Sheets 0.5 mm thick make up the core of a servo motor's rotor, in two stacks of 80 on one shaft. The shaft is 21.97 mm across and has a single groove, 4 wide and 1.5 deep, along both stacks. Each stack carries eight bonded magnets, whose inner faces lie at radius 19.03; neighbours stand 1.2 mm apart and are 1.3 thick at their edges. The magnets of the rear stack must sit 7.5° round from those of the front stack, to cancel cogging, and one tool has to serve both. The core passes 11.5 N m at peak and turns at 2500 rpm, at about 110 °C. That comes to 3.2 million sheets a year.

One die for two magnet positions is the main problem. The sheet has a tab for the shaft's groove, and its magnet pattern is turned 3.75° from that tab. When the rear stack is turned over, the pattern lies 3.75° the other way, and the rows end up 7.5° apart.

The outside is 38 mm, which leaves 0.03 mm for glue under the magnets. Eight ribs, 1 mm wide and 0.7 high, stand between them with 0.1 mm of play a side. They locate the magnets during bonding and stay below their edges.

The bore is 22 mm, an easy slide on the shaft. The tab is 3.96 wide and 1.3 high, so it clears the groove's floor.

M400-50A is stamped like any motor core and carries the flux between poles. Four half-sheared pegs, on a 32 mm circle, lock each stack together in the die.

The model, in build123d:

```python
"""Rotor lamination."""

from math import cos, radians, sin
from build123d import *

SHEET = 0.5
DIMPLE_D, DIMPLE_H, DIMPLE_GRIP = 1, 0.25, 0.02                 # half-sheared pegs interlock the sheets of every pack in the die
POLES, SKEW = 8, 7.5
CORE_D, CORE_BORE, CORE_RIB_W, CORE_RIB_H, CORE_DIMPLE_R = 38, 22, 1, 0.7, 16
SPLINE_W, SPLINE_DEPTH = 4, 1.5                 # a tab in each sheet; the rear stack is turned over, which gives the offset
DOWN = (Align.CENTER, Align.CENTER, Align.MAX)


def polar(r, angle):
    return r * cos(radians(angle)), r * sin(radians(angle))


def interlocked(outline, dimples):
    """A sheet with a pit at each dimple, and under it a peg that grips the pit of the sheet before."""
    with BuildPart() as sheet:
        extrude(outline, SHEET, dir=(0, 0, 1))
        with Locations(*dimples):
            Cylinder((DIMPLE_D + DIMPLE_GRIP) / 2, DIMPLE_H, align=DOWN)
        with Locations(*[(x, y, SHEET) for x, y in dimples]):
            Cylinder(DIMPLE_D / 2, DIMPLE_H, align=DOWN, mode=Mode.SUBTRACT)
    return sheet.part


def rotor_outline():
    with BuildSketch(mode=Mode.PRIVATE) as outline:
        Circle(CORE_D / 2)
        with PolarLocations(CORE_D / 2, POLES, 180 / POLES + SKEW / 2):
            RectangleRounded(2 * CORE_RIB_H, CORE_RIB_W, 0.25)
    return outline.sketch


CORE_DIMPLES = [polar(CORE_DIMPLE_R, 45 + SKEW / 2 + 90 * k) for k in range(4)]

with BuildSketch() as outline:
    add(rotor_outline())
    Circle(CORE_BORE / 2, mode=Mode.SUBTRACT)
    with Locations((CORE_BORE / 2, 0)):
        RectangleRounded(2 * (SPLINE_DEPTH - 0.2), SPLINE_W - 0.04, 0.3)

result = interlocked(outline.sketch, CORE_DIMPLES)
```
